Castors on a platform trolley reach further inboard than the frame's side rail, so something must give each one a flat seat. Datum: the castor's axis and the underside of the rail's ledge.

- The ledge is 4 mm thick and runs from 25 to 60 mm outboard.
- Two cross beams flank the castor, with faces 68 mm either side of the axis. They occupy heights from 4 to 23 mm, and the deck board lies on top of them.
- The castor's plate, up to 140 x 114 mm, bolts on from below with four M10 on 105 mm along the rail by 80 mm across.
- Weld nuts with 12.3 mm pilots take the bolts. The outer pair sits on the ledge, the inner pair on this piece.
- One castor carries up to 180 kg. Two of the four swivel, and their wheels trail 50 mm from the axis.
- There are four corners to each trolley and 2,000 trolleys a year. One shape for all corners is preferred.

The seat must be flat below and stiff at its inner edge, where there is no rail. I use 4 mm S355 plate lapped under the ledge, with its inner edge turned up 26 mm overall. The upstand fits between the two beams and is welded to them. Its top stays 1 mm below the board.

When a swivel castor's wheel stands inboard, the upstand takes most of the load. If it takes all of it, 1,766 N in the middle of 136 mm, it sees 60 N m on 451 mm³, or 133 MPa, well below the steel's 355 MPa yield.

Laser cutting and one bend on the brake make it. The inside radius is 8 mm, two thicknesses, and the inner holes stay more than 10 mm clear of the bend. All four holes are 12.5 mm. The inner pair takes the nuts' pilots, the outer pair only passes the bolts. The length is 135.7 mm, leaving 0.15 mm at each beam. The outer edge stops 3 mm short of the rail's face, which leaves a step for the weld. The piece is symmetrical along the rail, so it fits every corner.

The model, in CadQuery:

```python
"""Castor pad. The origin is on the castor's axis at the pad's underside, 4 mm below the ledge's underside; +Y is outboard."""

import cadquery as cq

FIT_UP = 0.15  # weld gap beside a member that drops in between others
LENGTH = 1200
RAIL_T = 4
BOX_W = 38
BOX_GAP = 3  # from the end rail's upright to the bearer, the cross beam beside it
CROSS_X = 400  # from the trolley's middle to the cross member, the other cross beam
BEARER_X = LENGTH / 2 - RAIL_T - BOX_GAP - BOX_W / 2
PAD_L, PAD_T = BEARER_X - CROSS_X - BOX_W - 2 * FIT_UP, 4  # a castor pad is lapped under the side rail
PAD_OUT, PAD_IN, PAD_H, PAD_R = 57, 69, 26, 8  # from the castor's axis; its turned-up inner edge spans from cross member to bearer
WELD_NUT_HOLE = 12.5
BOLTS_X, BOLTS_Y = 105, 80

pad = (
    cq.Workplane("YZ")
    .polyline([
        (-PAD_IN, 0),
        (PAD_OUT, 0),
        (PAD_OUT, PAD_T),
        (PAD_T - PAD_IN, PAD_T),
        (PAD_T - PAD_IN, PAD_H),
        (-PAD_IN, PAD_H),
    ])
    .close()
    .extrude(PAD_L / 2, both=True)
    .edges(cq.selectors.NearestToPointSelector((0, -PAD_IN, 0)))
    .fillet(PAD_R + PAD_T)
    .edges(cq.selectors.NearestToPointSelector((0, PAD_T - PAD_IN, PAD_T)))
    .fillet(PAD_R)
    .copyWorkplane(cq.Workplane("XY", origin=(0, 0, PAD_T)))
    .rarray(BOLTS_X, BOLTS_Y, 2, 2)
    .hole(WELD_NUT_HOLE)
)

result = pad
```
